Under the base plate of a prosthetic hand, this part forms the moving half of the wrist's bending joint: it swings 30 degrees forward on a removable 4 mm pin and must lock at 0, 15 and 30 degrees. With the pin's axis as origin, the plate's flat underside is 11.5 mm above, the fixed base 5.1 mm below, the two lugs 16.4 mm apart, and wires rise from 5.5 mm in front. Two M3 screws come down through the plate, midway between the lugs, 0.5 mm in front of the axis and 7 mm behind it, and reach 5 mm below its underside. A 2.5 mm locking pin reaches 2.85 mm in from one lug, 12.5 mm from the axis and 37 degrees above the horizontal to the rear, with about 2.2 mm of full bearing; a 2.5 mm screw at the same place in the other lug reaches 3.2 mm in and must end the swing, a knock on the fingers brings 6.5 N m, and 60 are built a year.

The lock's force is 6.5 N m / 12.5 mm = 520 N, or 520 / (2.5 x 2.2) = 95 MPa on the hole. That rules out nylon, and 6061-T6 takes it; the piece is milled from solid.

It is 16 mm wide, with 0.2 mm to each lug. The front of the sole is an arc of 4.8 mm radius round the pin, which keeps 0.3 mm from the base as it swings. The rear can stay flat there, as it only rises.

Three holes with widened mouths lie on the 12.5 mm circle at 15 degree steps. On the other side a curved slot through the same three places lets the screw end the swing exactly in line with the outer holes. The metal between neighbouring holes is only 0.7 mm and needs a load test.

Two M3 threads take the plate's screws. A set screw from the rear clamps the pin, so it slides out when slackened.

The model, in build123d:

```python
"""Wrist tongue. It clears the fixed base; a screw in the far lug, at -x, runs in its slot, and ends the swing in line with the outer lock holes.
The pin's axis runs along x at y = -2, z = 88.5; +y is the rear, and z points up to the plate."""

import math
from build123d import *

DOME_TOP = 75
ROTOR_H = 8.4
WRIST_PIVOT, WRIST_PIN_D, SET_SCREW_L = (-2, 88.5), 4, 6  # y and z; diameter
LOCK_R = 12.5
LOCK_ANGLE = 37
LOCK_PIN_D = 2.5
LOCK_DEPTH = 3.5
LOCK_HOLE_D, LOCK_MOUTH_D = LOCK_PIN_D + 0.05, 2.8
WRIST_RANGE, WRIST_STEP, SOLE_GAP = 30, 15, 0.3  # three locked places
TONGUE_W, TONGUE_SCREWS = 16, [(0, -2.5), (0, 5)]
PLATE_Z = 100
PLAY = 0.03
LEAD_IN = 0.3
BASE = (Align.CENTER, Align.CENTER, Align.MIN)
X, Y, Z = Vector(1, 0, 0), Vector(0, 1, 0), Vector(0, 0, 1)


def polar(r, angle, about=(0, 0)):
    return about[0] + r * math.cos(math.radians(angle)), about[1] + r * math.sin(math.radians(angle))


def side(x):
    """Sketch plane across x, with y and z as its axes."""
    return Plane.YZ.offset(x)


def outline(*points):
    """A face through points; a pair of points is an arc through the first to the second."""
    edges, here = [], points[0]
    for p in (*points[1:], points[0]):
        if isinstance(p[0], tuple):
            edges.append(Edge.make_three_point_arc(here, *p))
            here = p[1]
        elif math.dist(here, p) > 1e-6:
            edges.append(Edge.make_line(here, p))
            here = p
    face = Face(Wire(edges))
    return face if face.normal_at().Z > 0 else -face


def rod(at, way, d, length, mode=Mode.ADD):
    with Locations(Plane(at, z_dir=way)):
        Cylinder(d / 2, length, align=BASE, mode=mode)


def bore(at, way, d, depth):
    rod(at, way, d, depth, Mode.SUBTRACT)


def sink(at, way, d, head):
    """A 90 degree countersink or lead-in."""
    with Locations(Plane(at, z_dir=way)):
        Cone(head / 2, d / 2, (head - d) / 2, align=BASE, mode=Mode.SUBTRACT)


def eye(at, way, d, depth, through=False):
    """A bore with a lead-in, at both ends if it runs through."""
    bore(at, way, d, depth)
    sink(at, way, d, d + 2 * LEAD_IN)
    if through:
        sink(Vector(at) + way * depth, -way, d, d + 2 * LEAD_IN)


def tapped(at, way, d, core, depth, drilled):
    bore(at, way, d, depth)
    bore(at, way, core, drilled)


LOCK_HOLES = [polar(LOCK_R, LOCK_ANGLE - turn, WRIST_PIVOT) for turn in range(0, WRIST_RANGE + 1, WRIST_STEP)]
ROTOR_TOP = DOME_TOP + ROTOR_H

y, z = WRIST_PIVOT
sole = z - ROTOR_TOP - SOLE_GAP
with BuildPart() as tongue:
    with BuildSketch(side(0)):
        add(outline((y - sole, PLATE_Z), (y - sole, z), (polar(sole, 225, WRIST_PIVOT), (y, z - sole)), (y + 7, z - sole),
                    polar(LOCK_R + 3, -10, WRIST_PIVOT), (polar(LOCK_R + 3, 20, WRIST_PIVOT), polar(LOCK_R + 3, 46, WRIST_PIVOT)), (8, PLATE_Z)))
    extrude(amount=TONGUE_W / 2, both=True)
    eye((TONGUE_W / 2, y, z), -X, WRIST_PIN_D + PLAY, TONGUE_W, through=True)
    for place in LOCK_HOLES:
        bore((TONGUE_W / 2, *place), -X, LOCK_HOLE_D, LOCK_DEPTH)
        sink((TONGUE_W / 2, *place), -X, LOCK_HOLE_D, LOCK_MOUTH_D)
    with BuildSketch(side(-TONGUE_W / 2)):
        SlotArc(Edge.make_three_point_arc(*LOCK_HOLES), LOCK_HOLE_D)
    extrude(amount=LOCK_DEPTH, mode=Mode.SUBTRACT)
    bore((0, y, z), Y, 3, LOCK_R + 3)
    bore((0, y + WRIST_PIN_D / 2 + SET_SCREW_L, z), Y, 3.3, LOCK_R)
    for place in TONGUE_SCREWS:
        tapped((*place, PLATE_Z), -Z, 3, 2.5, 6, 7)

result = tongue.part
```
